Please design the tyre for a 200 g two-wheel robot that drives on tables and printed mats and often turns on the spot.

Datum: the wheel's axis and the rim's middle plane. The rim is a plain plastic drum, 18 mm in radius and 11.2 mm wide, with edges broken by about 0.5 mm. On the inboard side a toothed ring of 13.3 mm radius stands 2.8 mm beyond the rim. The axle must run 21.5 mm above the floor. The chassis edge is 12 mm inboard of the middle plane, and outboard there are 15 mm free.

Each tyre carries about 1 N, or 12 N when a pupil leans on the robot. The motor can give 33 mN m, and the tyre must not creep off the rim sideways. It is changed by hand, without glue. Yearly need: 10,000.

Grip without glue calls for a stretched rubber ring with lips. I use natural rubber, pressed in a mould that parts on the tread's centre, round a loose core.

The seat is moulded at 17.6 mm radius for an 18 mm rim, a stretch of 2.3 per cent. A lip on each side drops to 13.7 mm, which stops sideways creep and clears the toothed ring by 0.4 mm. To go on, the lips stretch by 31 per cent, which this rubber allows. The lips make the tyre 19 mm wide, and 2.5 mm remains to the chassis.

The crown is 21.2 mm in radius at the middle and 20.7 mm at 6 mm either side. A light robot therefore stands near the middle plane and turns about a steady track.

These are moulded sizes, and the crown's allows for the stretch. Rubber keeps its volume, so on the 18 mm rim a crown moulded at 21.5 mm would grow to √(21.5² − 17.6² + 18²) = 21.8 mm, and the unloaded tyre would hold the axle 0.3 mm too high. From 21.2 mm it grows to √(21.2² − 17.6² + 18²) = 21.5 mm, the axle height asked for.

Twenty S-shaped grooves, 2.2 mm wide and 1.1 deep, cut the tread and leave at least 2 mm of rubber above the rim. A 0.7 mm rib runs round the centre, where the mould halves meet.

CAD program (CadQuery, mm):

```python
"""Tyre."""

import cadquery as cq

TYRE_R = 21.2  # as moulded; on the rim it grows to 21.5
TYRE_W = 19
TYRE_BORE_R, TYRE_SIDE_R, TYRE_STRETCH = 13.7, 17.3, 0.4
SHOULDER_Z, SHOULDER_R = 6, 20.7  # where the crown rolls over into the sidewall
GROOVES, GROOVE_W, GROOVE_DEPTH, TREAD_RIB = 20, 2.2, 1.1, 0.7
WAVE, WAVE_AT, WAVE_END = 1.6, 4.6, 0.5  # the grooves' S: its height, its crest and its ends
HUB_R = 18
HUB_W = 11.2
HUB_CHAMFER = 0.5


def tyre_section(sunk=0):
    """Half a cut through the tyre, with the crown sunk by so much."""
    half, seat = TYRE_W / 2, HUB_W / 2
    shoulder, top = SHOULDER_R - sunk, TYRE_R - sunk
    crown = cq.Edge.makeThreePointArc(
        cq.Vector(shoulder, -SHOULDER_Z), cq.Vector(top, 0), cq.Vector(shoulder, SHOULDER_Z)
    )
    sidewall = cq.Edge.makeTangentArc(
        cq.Vector(shoulder, SHOULDER_Z), crown.tangentAt(1), cq.Vector(TYRE_SIDE_R, half)
    )
    mid = sidewall.positionAt(0.5)
    inside = [
        (TYRE_BORE_R + 0.4, half),
        (TYRE_BORE_R, half - 0.4),
        (TYRE_BORE_R, seat),
        (HUB_R - TYRE_STRETCH - HUB_CHAMFER, seat),
        (HUB_R - TYRE_STRETCH, seat - HUB_CHAMFER),
    ]
    section = (
        cq.Workplane("XZ")
        .moveTo(shoulder, -SHOULDER_Z)
        .threePointArc((top, 0), (shoulder, SHOULDER_Z))
        .threePointArc((mid.x, mid.y), (TYRE_SIDE_R, half))
    )
    for r, z in inside + [(r, -z) for r, z in reversed(inside)]:
        section = section.lineTo(r, z)
    return (
        section.lineTo(TYRE_SIDE_R, -half)
        .threePointArc((mid.x, -mid.y), (shoulder, -SHOULDER_Z))
        .close()
    )


reach = TYRE_W / 2 + 0.5
tread = tyre_section().revolve(360, (0, 0), (0, 1))
carcass = tyre_section(GROOVE_DEPTH).revolve(360, (0, 0), (0, 1))

groove = cq.Workplane(cq.Plane(origin=(TYRE_SIDE_R + 0.6, 0, 0), xDir=(0, 0, 1), normal=(1, 0, 0)))
low, high = -GROOVE_W / 2, GROOVE_W / 2
for s in (-1, 1):  # one half on each side of the centre rib
    groove = (
        groove.moveTo(s * TREAD_RIB / 2, low)
        .threePointArc((s * WAVE_AT, low - s * WAVE), (s * reach, low - s * WAVE_END))
        .lineTo(s * reach, high - s * WAVE_END)
        .threePointArc((s * WAVE_AT, high - s * WAVE), (s * TREAD_RIB / 2, high))
        .close()
    )
groove = groove.extrude(TYRE_R - TYRE_SIDE_R).cut(carcass)

grooves = (
    cq.Workplane("XY")
    .polarArray(0, 9, 360, GROOVES)
    .eachpoint(lambda loc: groove.val().moved(loc))
)
tyre = tread.cut(grooves)

result = tyre
```
